Ring blanks of 130 g, 44 mm outside, wait for a robot gripper on upright studs with M6 threads and 30 mm collars; this part carries the studs. At least 40 are needed, and the gripper can reach any point in a field 400 mm wide and 750 mm long. Its open fingers reach 35 mm from a blank's centre. The part lies on a moving slide, 430 mm wide and 710 mm long. From the part's centre, the slide has two 8 mm dowels on the long axis, 385 mm in front and 280 mm behind, and M6 threads 72 mm either side of each dowel. The slide runs at 1 m/s and brakes hard, and operators lift the part off to change jobs. Yearly need: 100.

I fill the field with six columns at 72 mm and eight rows at 100 mm, which makes 48 places within 360 x 700 mm. At 72 mm, an open finger still keeps 72 - 22 - 35 = 15 mm from the next ring.

The plate is 6061, 460 x 820 x 10 mm, about 10 kg, or 18 kg with its studs, so one person can lift it off once the blanks are gone. Ten millimetres give the studs a full M6 thread. It is laser cut from flat tooling plate, so its faces need no milling; a router then makes dowel hole, slot, counterbores and the studs' threads in one set-up, because a laser leaves a hole through 10 mm too rough and tapered for 0.05 mm of play on a dowel.

The front dowel enters a round 8.05 mm hole and locates the pallet. The rear one enters a slot 12 mm long and 8.05 mm wide, which only squares it, so the spacing of the dowels can't make it jam. Four M6 screws sit in counterbores, with no heads standing up. Corners have a 20 mm radius, because the pallet moves near people.

The part in build123d (millimetres):

```python
"""Pallet."""

import math
from dataclasses import dataclass, replace
from itertools import product as combinations
from build123d import *

X, Y, Z = Vector(1, 0, 0), Vector(0, 1, 0), Vector(0, 0, 1)
HERE, ADD, CUT = Location(), Mode.ADD, Mode.SUBTRACT
PITCH = {3: 0.5, 4: 0.7, 5: 0.8, 6: 1, 8: 1.25, 10: 1.5, 12: 1.75, 20: 2.5}
TAP_DRILL = {3: 2.5, 4: 3.3, 5: 4.2, 6: 5, 8: 6.8, 10: 8.5, 12: 10.2}
CLEARANCE = {3: 3.4, 4: 4.5, 5: 5.5, 6: 6.6, 8: 9, 10: 11, 12: 13.5, 20: 21}
COUNTERBORE = {3: 6.5, 4: 7.5, 5: 9.5, 6: 11, 8: 14}
CLINCH_HOLE = 5.4
DRILL_POINT = math.tan(math.radians(20)) / 2  # depth of a 140 degree point, in diameters


def row(count, pitch, middle=0):
    return [middle + pitch * (k - (count - 1) / 2) for k in range(count)]


def both(half, middle=0):
    return middle - half, middle + half


def grid(*axes):
    return list(combinations(*(a if isinstance(a, (list, tuple)) else [a] for a in axes)))


def frame(at, z=Z, x=None):
    return Location(Plane(at, x_dir=x if x is not None else Y if abs(z.X) > 0.9 else X, z_dir=z))


def facing(way, points):
    return [frame(p, way) for p in points]


def rods(places, diameter, span, mode=ADD):
    """A cylinder along the z of each place."""
    with Locations(*[p * Pos(0, 0, sum(span) / 2) for p in places]):
        Cylinder(diameter / 2, abs(span[1] - span[0]), mode=mode)


def holes(places, diameter, depth):
    rods(places, diameter, (-depth, 0), CUT)


def outline(corners):
    """A polygon; the third number of a corner is its radius."""
    with BuildSketch() as sketch:
        Polygon(*[c[:2] for c in corners], align=None)
        for x, y, radius in (c for c in corners if len(c) == 3):
            fillet(sketch.vertices().sort_by_distance((x, y, 0))[0], radius)
    return sketch.sketch


def oblong(us, vs, radius=0):
    corners = [(us[0], vs[0]), (us[1], vs[0]), (us[1], vs[1]), (us[0], vs[1])]
    return outline([(*c, radius) if radius else c for c in corners])


def slots(centres, length, width, angle=0):
    with BuildSketch() as sketch:
        with Locations(*centres):
            SlotOverall(length, width, rotation=angle)
    return sketch.sketch


def prism(axis, sketch, span, mode=ADD):
    """Extrudes a sketch drawn in (y, z), (x, z) or (x, y) along X, Y or Z."""
    plane = Plane.YZ if axis == X else Plane.XZ if axis == Y else Plane.XY
    extrude(Pos(axis * span[0]) * plane.location * sketch, span[1] - span[0], dir=axis, mode=mode)


def turned(corners, mode=ADD, places=(HERE,)):
    """Revolves a profile of (diameter, z) about the z of each place."""
    with BuildPart() as tool:
        revolve(Plane.XZ * outline([(d / 2, z) for d, z in corners]), Axis.Z)
    with Locations(*places):
        add(tool.part, mode=mode)


def thread(size, start, end, male=False, pitch=None):
    return {"male": male, "d": size, "pitch": pitch or PITCH[size], "from": list(start), "to": list(end)}


def tapped(places, size, depth, fine=None):
    """Blind threads, coarse unless a fine pitch is given; the tap drill goes on for two pitches."""
    core, floor = size - fine if fine else TAP_DRILL[size], -depth - math.ceil(4 * (fine or PITCH[size])) / 2
    turned([(0, 0), (size, 0), (size, -depth), (core, -depth), (core, floor), (0, floor - core * DRILL_POINT)], CUT, places)


@dataclass
class Screws:
    """A screwed joint. Seats lie on the clamped piece's face with z toward the head; grip reaches from there to the tapped piece."""
    size: int
    length: int
    grip: float
    seats: list
    sunk: float = 0
    head: str = "ISO4762"

    def on(self, *places):
        return replace(self, seats=[p * s for p in places for s in self.seats])

    def at(self, depth, place=HERE):
        return [place.inverse() * s * Pos(0, 0, -depth) for s in self.seats]

    @property
    def depth(self):
        return math.ceil(2 * (self.length + self.sunk - self.grip) + 3 * PITCH[self.size]) / 2

    def clear(self, place=HERE):
        holes(self.at(0, place), CLEARANCE[self.size], self.grip)
        if self.sunk:
            holes(self.at(0, place), COUNTERBORE[self.size], self.sunk)

    def tap(self, place=HERE, wall=None):
        holes(self.at(self.grip, place), self.size, wall) if wall else tapped(self.at(self.grip, place), self.size, self.depth)

    def clinch(self, place=HERE):
        """Holes for self-clinching nuts M4 behind the sheet."""
        holes(self.at(self.grip, place), CLINCH_HOLE, SKIN)

    def threads(self, place=HERE):
        return [thread(self.size, a.position, b.position) for a, b in zip(self.at(self.grip, place), self.at(self.grip + self.depth, place))]


SKIN = 2
DECK_TOP = 792
PLATE = 20
BAR = (40, 25)
BEARER = (44, 40)
SLIDE_THICK = 12
PALLET = (460, 820, 10)
PALLET_Y = 214
STUD_GRID = grid(row(6, 72), row(8, 100))
PALLET_SLOT = (12, 8.05)  # the front dowel locates the pallet in a hole; the rear one only squares it, in a slot of the same width


@dataclass
class Guide:
    """Profile rail and square ball block, to the catalogue sizes of the HG series."""
    rail: tuple
    block: tuple
    steel: float
    holes: tuple
    screw: int
    sunk: float
    bore: float

    def rail_screws(self, length):
        return Screws(self.screw, 20, self.rail[1], facing(Z, grid(row(round(length / 60), 60), 0, self.rail[1])), self.sunk)

    def block_screws(self, length=20, grip=PLATE):
        seats = facing(Z, grid(both(self.holes[0] / 2), both(self.holes[1] / 2), self.block[2] + grip))
        return Screws(self.screw, length, grip, seats, grip - length + self.screw)


HG20 = Guide((20, 17.5), (77.5, 44, 30), 50.5, (36, 32), 5, 8.5, 6)
SLIDE_LOW = DECK_TOP + BAR[1] + HG20.block[2] + BEARER[1]
PALLET_AT = Pos(0, PALLET_Y, SLIDE_LOW + SLIDE_THICK)
PALLET_DOWELS = [PALLET_AT * Pos(0, y, 0) for y in (-385, 280)]
PALLET_SCREWS = Screws(6, 16, PALLET[2], facing(Z, grid(both(72), (-385, 280), PALLET[2])), 6).on(PALLET_AT)

front, rear = (PALLET_AT.inverse() * p for p in PALLET_DOWELS)
with BuildPart() as pallet:
    prism(Z, oblong(both(PALLET[0] / 2), both(PALLET[1] / 2), 20), (0, PALLET[2]))
    with Locations(*STUD_GRID):
        Hole(3)  # M6
    rods([front], PALLET_SLOT[1], (0, PALLET[2]), CUT)
    prism(Z, slots([rear], *PALLET_SLOT, 90), (0, PALLET[2]), CUT)
    PALLET_SCREWS.clear(PALLET_AT)

result = pallet.part
```
